On a spinning test table, operators need a straight edge to set an instrument's heading by. The instrument is clamped in the middle and only aligned to this edge.
- Positions are from the spin axis. The table offers M6 threads at (±54, -130), 12 deep.
- The edge faces the axis, at least 110 from it, and should be at least 120 long.
- It must be tall enough to lay a square or gauge block against, 20 mm or more.
- Fixed parts pass 151 mm from the axis, and nothing may reach them.
- Two counterweights balance it, so its moment about the axis must stay below 25 kg mm.
- The table turns at 300 deg/s, in any attitude.
- 40 a year.

A long edge makes a small heading error easier to see, so the bar runs 134 mm, more than the 120 asked for. Its straight face lies 120 from the axis. Behind, the corners are cut back at an angle to follow the table's rim, and the furthest point is at 150.2 mm.

It is 22 mm high, enough for a gauge block. In 6061 it weighs 0.15 kg, which at 131 mm is 20 kg mm. Steel would give nearly three times that and upset the balance.

The bar is milled from flat stock, tumbled and anodised. Two M6 screws hold it, with their heads in counterbores 7 mm deep. Their holes are 6.6 mm, so the fence has a little play, and its edge is set true with an indicator before they are tightened. Two more counterbored holes and an M6 thread are open from the top.

The part in CadQuery (millimetres):

```python
"""Fence. The heading reference, and no stop: the load is clamped in the middle of the table and set parallel to it."""

import math
import cadquery as cq

PITCH = {2: 0.4, 3: 0.5, 4: 0.7, 5: 0.8, 6: 1.0, 8: 1.25, 10: 1.5}
CLEARANCE = {3: 3.4, 4: 4.5, 5: 5.5, 6: 6.6, 8: 9.0, 10: 11.0}
POINT = 0.3  # height of a drill's point, in diameters


def polar(r, angle):
    return r * math.cos(math.radians(angle)), r * math.sin(math.radians(angle))


def mirrored(half):
    """A whole outline from its right half."""
    return half + [(-x, y) for x, y in reversed(half)]


def tapped(at, size, depth):
    """The cutter for a blind tapped hole; threads are plain, at their major diameter."""
    drill_d = size - PITCH[size]
    drill_depth = depth + 3 * PITCH[size]
    return (
        cq.Workplane("XZ", origin=at)
        .polyline([
            (0, 0),
            (size / 2, 0),
            (size / 2, -depth),
            (drill_d / 2, -depth),
            (drill_d / 2, -drill_depth),
            (0, -drill_depth - POINT * drill_d),
        ])
        .close()
        .revolve(360, (0, 0), (0, 1))
    )


TABLE_RADII = (72, 95, 118, 141)
TABLE_ROWS = 8
ROW_START = 180 / TABLE_ROWS
FENCE_IN, FENCE_OUT, FENCE_HALF, FENCE_END, FENCE_NOSE, FENCE_HIGH = 120, 143, 67, 132, 46, 22
FENCE_AT = [polar(TABLE_RADII[-1], 270 + way * ROW_START) for way in (-1, 1)]

fence = (
    cq.Workplane("XY")
    .polyline(mirrored([(FENCE_NOSE, -FENCE_OUT), (FENCE_HALF, -FENCE_END), (FENCE_HALF, -FENCE_IN)]))
    .close()
    .extrude(FENCE_HIGH)
    .faces(">Z")
    .workplane(origin=(0, 0, 0))
    .pushPoints(FENCE_AT)
    .cboreHole(CLEARANCE[6], 12, 7)
    .faces(">Z")
    .workplane(origin=(0, 0, 0))
    .pushPoints([(x, FENCE_AT[0][1]) for x in (-28, 28)])
    .cboreHole(CLEARANCE[6], 13, 14)
    .cut(tapped((-10, -137, FENCE_HIGH), 6, 12))
)

result = fence
```
